A load frame hangs on one roller chain that runs in a loop and comes back to the frame from below. This member takes both chain ends. Heights are from the lower chain pin, on the chain's centre line.

- Below: a 12B-1 connecting link, pin 5.72 mm, 15.62 mm between its plates, which are 16.1 mm high.
- Above: an M12 threaded anchor enters from the top at 283 mm, 25 mm deep, and may be screwed in a little further to level the frame. A jam nut seats on the top.
- Two frame brackets end 12.5 mm to one side of the centre line, at 18 to 24 mm and at 277 to 283 mm.
- On one of the two bars, a 25 mm square sensor arm meets the rear face at 143 mm.

Either end may pull with 4.5 kN. Forty a year.

One straight bar between both chain ends keeps the chain's own tension in line, and only the frame's load passes into the brackets. I use S235 square bar, 25 × 25 mm and 292 mm long. Its side then lies 12.5 mm from the chain line, where the brackets end, and its flat faces suit the welds and the sensor arm.

The foot is milled to a tongue 15.4 mm thick, to go between the link's plates. The flats run 10 mm above the pin, clear of plates that reach 8 mm. The pin's hole is 5.8 mm. Below it 6.1 mm of steel remains, so 4.5 kN shears it at 4,500 / (2 × 6.1 × 15.4) = 24 MPa.

The top is tapped M12 for 30 mm in a 36 mm hole. The anchor uses 25 mm, which leaves 5 mm to screw it further in.

CAD program (CadQuery, mm):

```python
"""Anchor bar. The chain's lower end pin lies on x; the lift anchor screws into the top."""

import cadquery as cq

TAP_DRILL = {4: 3.3, 5: 4.2, 6: 5, 8: 6.8, 10: 8.5, 12: 10.2}
CHAIN_12B = dict(pitch=19.05, roller=12.07, b1=11.68, b2=15.62, pin=5.72, wide=22.7, h=16.13, waist=12.9, plate=1.8, tooth=11.1)
SHAFT_Z = 2217
CENTRES, TAIL = 101, 6  # pitches: sprocket to idler, idler to lower anchor
IDLER_Z = SHAFT_Z - CENTRES * CHAIN_12B["pitch"]
LIFT_ANCHOR = dict(thread=12, head=18, tongue=15.4, nose=9, neck=22, long=85, hole=5.8)
ANCHOR_Z = IDLER_Z + TAIL * CHAIN_12B["pitch"]  # the chain's lower end pin
FRAME_TOP = 690
ANCHOR_BAR = dict(w=25, l=FRAME_TOP - ANCHOR_Z, tap=30, drill=36)

size = LIFT_ANCHOR
w = ANCHOR_BAR["w"]
flat_x = (size["tongue"] + w) / 2

bar = (
    cq.Workplane("XY", origin=(0, 0, -size["nose"]))
    .box(w, w, ANCHOR_BAR["l"] + size["nose"], centered=(True, True, False))
    .faces(">Z")
    .workplane()
    .cboreHole(TAP_DRILL[size["thread"]], size["thread"], ANCHOR_BAR["tap"], ANCHOR_BAR["drill"])  # M12
)

# flats for the connecting link
flats = cq.Workplane("XY").pushPoints([(-flat_x, 0), (flat_x, 0)]).box(w, w, 2 * size["nose"] + 2)
pin_hole = cq.Workplane("YZ").circle(size["hole"] / 2).extrude(w / 2, both=True)

result = bar.cut(flats).cut(pin_hole)
```
